Wanted: the outer segment of a prosthetic finger, bent by a cord and straightened by a spring. Datum: the middle joint's axis; x to the tip, z to the palm.

- It turns on a 2 x 14 mm pin outside two ears, 11 mm across and 3.2 mm in radius. Each ear has a lobe, 1.5 mm in radius, at x 3.4, z -2.4 when the finger is straight. The lobes carry the spring's 1 x 10 mm hook pin, which is loose and which this segment must keep in.
- Straight, it stops on the carrier's end face at x -5.3. At 102° the carrier meets it with a bevel, on a line that rises 14° from x 3.5, z 4.7.
- The cord's 1.5 x 15 mm cross pin, knurled at one end, sits at x 3.4, z 2.8 and must come out for a new cord.
- Inside are a 5 mm wide metal lever, which is pressed on the joint pin and takes the cord's pull, and a 2.8 mm spring, held by 1.8 x 9 mm thread-forming screws at x 11.2, z 1.8 and x 16, z -0.9.
- A rubber pad, 10 mm across with a 5 x 1.5 mm stud, faces 50° up from x at x 22.3, z 3.4.
- 10 N on the pad; sweat.
- At most 17 mm wide and 36 mm past the joint.
- 200 a year.

Two hundred a year don't pay for an injection tool with side cores, and the inside is a pocket with slanting walls. I sinter it in PA12, which is light and tough enough because the metal lever takes the cord's pull.

The outside is a smooth loft, 15.4 mm wide at the joint and 11.6 mm near the tip. A fork 11.5 mm wide clears the ears by 0.25 mm a side and leaves cheeks of almost 2 mm at the pin, which thin to 1.4 mm at the fork's root. Their heels land on the carrier when the finger is straight, and a 14° flat lands on its bevel when it is shut.

Behind the fork a pocket 5.4 mm wide holds lever and spring. Both screws enter from one side, with their heads sunk nearly flush.

The pin holes must come out small, to be sized through both cheeks together. Sintering scatters by some 0.2 mm, so a hole only 0.02 mm under size could come out 0.18 mm too wide for its pin. I draw them 0.3 mm under, which leaves at least 0.1 mm to take out: the holes are sintered at 1.75 and 1.2 mm, and drilled and reamed to 2.05 and 1.5 mm. The joint pin then slides in with 0.05 mm of play, while the cross pin fits closely and goes right through, so a punch can drive it out. The tip ends in a flat at 50° with a socket for the pad's stud.

The part in FreeCAD (millimetres):

```python
"""End segment."""

import math
import FreeCAD as App
import Part
from FreeCAD import Vector

LEAD_IN = 0.3
CARRIER_END = 43.6
PIN_PLAY = 0.05
SIZING = 0.3  # what drill or reamer takes out of a sintered hole, which scatters by 0.2
JOINT_AT = (48.9, -7.15)
JOINT_PIN_D = 2
END_ROWS = [(-5.5, -0.3, 0, 14.8, 10.6, 6), (0, -0.7, 0, 15.4, 12, 6), (5.5, -0.2, 0, 14.4, 11.8, 4.5), (11.5, 0.3, 0, 12, 10.6, 2.6), (17, 0.7, 15, 11.6, 10.8, 2.2),
            (20.6, 1.8, 35, 11.6, 11.6, 2), (22.3, 3.4, 50, 10.8, 10.8, 2)]
FORK_W, FORK_END, CHEEK_R = 11.5, 6, 4.7
FACET_X, FACET_ANGLE = 3.5, 14  # this face lands on the carrier when the finger is closed
CROSS_PIN_AT = (3.4, 2.8)
CROSS_PIN_D = 1.5
LEVER_W = 5
END_SCREWS = [(11.2, 1.8), (16, -0.9)]
END_SCREW_L = 9
END_SCREW_HEAD = (3.6, 1.2)
END_SCREW_SEAT = -4.9
END_SCREW_PILOT = 1.45
END_POCKET, END_POCKET_W = [(5, -4.8), (17.5, -2.4), (17.5, 1), (13.3, 3.6), (5, 4.7)], LEVER_W + 0.4
PAD_STUD_D = 5
PAD_STUD_L = 1.5


def polar(radius, angle):
    return radius * math.cos(math.radians(angle)), radius * math.sin(math.radians(angle))


def hoop(points):
    curve = Part.BSplineCurve()
    curve.interpolate(Points=points, PeriodicFlag=True, Parameters=[float(i) for i in range(len(points) + 1)])
    return curve.toShape()


def oval(width, depth, fullness):
    """A section between an ellipse (2) and a rectangle."""
    reach = lambda a: (abs(polar(2 / width, a)[0]) ** fullness + abs(polar(2 / depth, a)[1]) ** fullness) ** (-1 / fullness)
    return Part.Wire([hoop([Vector(*polar(reach(a), a), 0) for a in range(-90, 270, 15)])])


def end_plane(x, z, tilt):
    along, up = polar(1, tilt)
    return App.Placement(Vector(x, 0, z), App.Rotation(Vector(0, 1, 0), Vector(-up, 0, along), Vector(along, 0, up), "ZXY"))


def cross_hole(x, z, diameter):
    return Part.makeCylinder(diameter / 2, 20, Vector(x, -10, z), Vector(0, 1, 0))


heel = CARRIER_END - JOINT_AT[0]
sections = [oval(*row[3:]).transformed(end_plane(*row[:3]).toMatrix()) for row in END_ROWS]
segment = Part.makeLoft(sections, True, False, False, 8)

# round cheeks, whose heels stop on the carrier when the finger is straight
mid_x, mid_z = polar(CHEEK_R, 135)
cheek = Part.Arc(Vector(0, -10, CHEEK_R), Vector(mid_x, -10, mid_z), Vector(-CHEEK_R, -10, 0)).toShape()
outline = Part.makePolygon([Vector(x, -10, z) for x, z in [
    (-CHEEK_R, 0), (heel, -2), (heel, -10), (30, -10), (30, CHEEK_R + (30 - FACET_X) * math.tan(math.radians(FACET_ANGLE))), (FACET_X, CHEEK_R), (0, CHEEK_R)]])
segment = segment.common(Part.Face(Part.Wire([cheek] + outline.Edges)).extrude(Vector(0, 20, 0)))

fork = Part.makeBox(2 * FORK_END, FORK_W, 20, Vector(-FORK_END, -FORK_W / 2, -10))
fork = fork.makeFillet(0.55, [e for e in fork.Edges if e.BoundBox.ZLength > 19])
segment = segment.cut(fork)

# the pocket's end stops the spring with its loop in line with the second screw
pocket = Part.makePolygon([Vector(x, -END_POCKET_W / 2, z) for x, z in END_POCKET + END_POCKET[:1]])
segment = segment.cut(Part.Face(pocket).extrude(Vector(0, END_POCKET_W, 0)))

segment = segment.cut(cross_hole(0, 0, JOINT_PIN_D + PIN_PLAY - SIZING))
for side in (-1, 1):
    segment = segment.cut(Part.makeCone(JOINT_PIN_D / 2 - LEAD_IN, JOINT_PIN_D / 2 + 3 * LEAD_IN, 4 * LEAD_IN,
                                        Vector(0, side * (END_ROWS[1][3] / 2 - 2 * LEAD_IN), 0), Vector(0, side, 0)))

# the cross pin's knurl grips in the cheek at -y, and a punch through the other pushes it out
segment = segment.cut(cross_hole(*CROSS_PIN_AT, CROSS_PIN_D - SIZING))

for x, z in END_SCREWS:
    seat = Vector(x, END_SCREW_SEAT, z)
    segment = segment.cut(Part.makeCylinder(END_SCREW_HEAD[0] / 2 + 0.15, 3, seat, Vector(0, -1, 0)))
    segment = segment.cut(Part.makeCylinder(END_SCREW_PILOT / 2, END_SCREW_L + 0.5, seat, Vector(0, 1, 0)))

stud_hole = Part.makeCylinder(PAD_STUD_D / 2 + 0.05, PAD_STUD_L + 0.1, Vector(0, 0, 0), Vector(0, 0, -1))
segment = segment.cut(stud_hole.transformed(end_plane(*END_ROWS[-1][:3]).toMatrix()))

result = segment
Part.show(result)
```
